On a linear axis of a dosing machine, the coupling and motor at the screw's end need a lid that keeps powder and fingers out, yet comes off by itself, because the moving saddle traps the long cover beside it. Along the axis from the bearing bracket's face, and in height from the underside of the axis's base, the bracket runs from 0 to 73 mm, is 88 mm wide with its top at 87 mm, and has M4 threads at 41 mm, 32 mm either side of the centre; the coupling sits in a pocket in it, open at the top from 20 to 62 mm and 40 mm wide; the motor runs on to 164 mm with its top at 74 mm, the long cover ends at 21.5 mm (96 mm wide, top at 88 mm), and an end plate stands at 173 mm. The base's side walls, 132 mm apart inside, rise to 88 mm. Someone may lean on the free end with 50 N; 20 are made a year.

Only the bracket has threads, so the lid rests on it and overhangs the motor by 100 mm. That makes bending stiffness the question.

I fold it from 1 mm stainless 304: a shallow channel 96 mm wide with 11 mm skirts, matching the neighbouring cover, and with a 17 mm lip folded outward at the foot of each skirt. Under 50 N at the free end the channel gives less than 0.2 mm, even without the lips, and a hand in the middle of the edge presses the sheet between the skirts down by up to 1.5 mm more. A flat strip of the same sheet would give over 10 mm and nearly reach the motor, 13 mm below.

The length is 153 mm, from 19.5 to 172.5 mm. This leaves 1 mm to the long cover, which is to end at 18.5 mm, and 0.5 mm to the end plate, so the lid lifts straight up once two M4 screws are out. The skirts clear the bracket by 3 mm a side.

The lips are there because skirts alone would leave 18 mm open between each skirt and the base's wall, down to the motor, for powder and fingers. Each lip leaves 1 mm to the wall, so that the lid still lifts out. Fine powder can sift through this, so the lips must be wiped along with the lid. The long cover can't have such lips, as the saddle's carriage runs beside it, so a finger could still pass under the lid's lips through the 22 mm between each side of the bracket and the wall. I have asked the bracket's designer to fill this with a block of firm closed-cell foam, glued to each side of the bracket from 20 to 50 mm, under the lip's front end. Each block is 22 mm wide and 67 mm high, from the base's floor at 10 mm up to the lip at 77 mm; one is notched at its foot for the bracket's toe and the base's shoulder. Without these blocks the lid doesn't keep fingers out.

The joint to the long cover lies on the solid part of the bracket, from 18.5 to 19.5 mm. With the long cover ending at 21.5 mm it would lie over the coupling's pocket, and powder would fall in. I have asked the long cover's designer to end it 3 mm sooner, at 18.5 mm; this lid fits only beside the shortened cover.

Laser cutting and four bends need no tooling of their own. The stainless sheet needs no coat and can be wiped down.

The part in OpenSCAD (millimetres):

```openscad
// Motor cover. Lifts off over the coupling and motor. x runs from the bracket's bearing face toward the motor, z up from the underside of the axis's base.

$fn = 96;

MODULE_H = 88;
END_CAP_T = 2;
LONG_CARRIAGE = 124;
BUFFER = 8;
COVER_W = 96;
COVER_T = 1;
COVER_JOINT = 19;  // on the solid part of the bracket, before the coupling's pocket
COUPLING_X = 41;
MOTOR_COVER_SCREW_Y = 32;
BRIDGE_L = 1500;
X_TRAVEL = 1010;
CLEARANCE_M4 = 4.5;

CARRIAGE_END = LONG_CARRIAGE / 2 + BUFFER;
X_BRACKET = -X_TRAVEL / 2 - CARRIAGE_END;
X_OVERHANG = BRIDGE_L / 2 - END_CAP_T + X_BRACKET;
MOTOR_COVER_SCREWS = [for (side = [-1, 1]) [COUPLING_X, side * MOTOR_COVER_SCREW_Y, MODULE_H]];
start = COVER_JOINT;
end = X_OVERHANG;
screws = MOTOR_COVER_SCREWS;
width = COVER_W;
skirt = 11;
lip = 17;  // from the skirt's outer face to 1 mm from the base's wall

reach = width / 2 + lip;
foot = MODULE_H - skirt;  // underside of the lips
margin = 10;  // extra around the outline, trimmed off the section
eps = 0.01;

// Everything below the sheet's upper face, with its bends rounded.
module outline(t) {
    offset(r = -t) offset(delta = t)
        offset(r = 2 * t) offset(delta = -2 * t)
            union() {
                translate([-reach - margin, foot - margin])
                    square([2 * (reach + margin), margin + t]);
                translate([-width / 2, foot - margin])
                    square([width, skirt + margin]);
            }
}

// The section of the sheet; the bends are square, with an inside radius of t.
module folded(t) {
    intersection() {
        difference() {
            outline(t);
            offset(delta = -t) outline(t);
        }
        translate([-reach, foot - t])
            square([2 * reach, skirt + 2 * t]);
    }
}

difference() {
    translate([start + 0.5, 0, 0])
        rotate([90, 0, 90])
            linear_extrude(end - start - 1)
                folded(COVER_T);

    for (p = screws)
        translate(p - [0, 0, COVER_T + eps])
            cylinder(d = CLEARANCE_M4, h = COVER_T + 2 * eps);
}
```
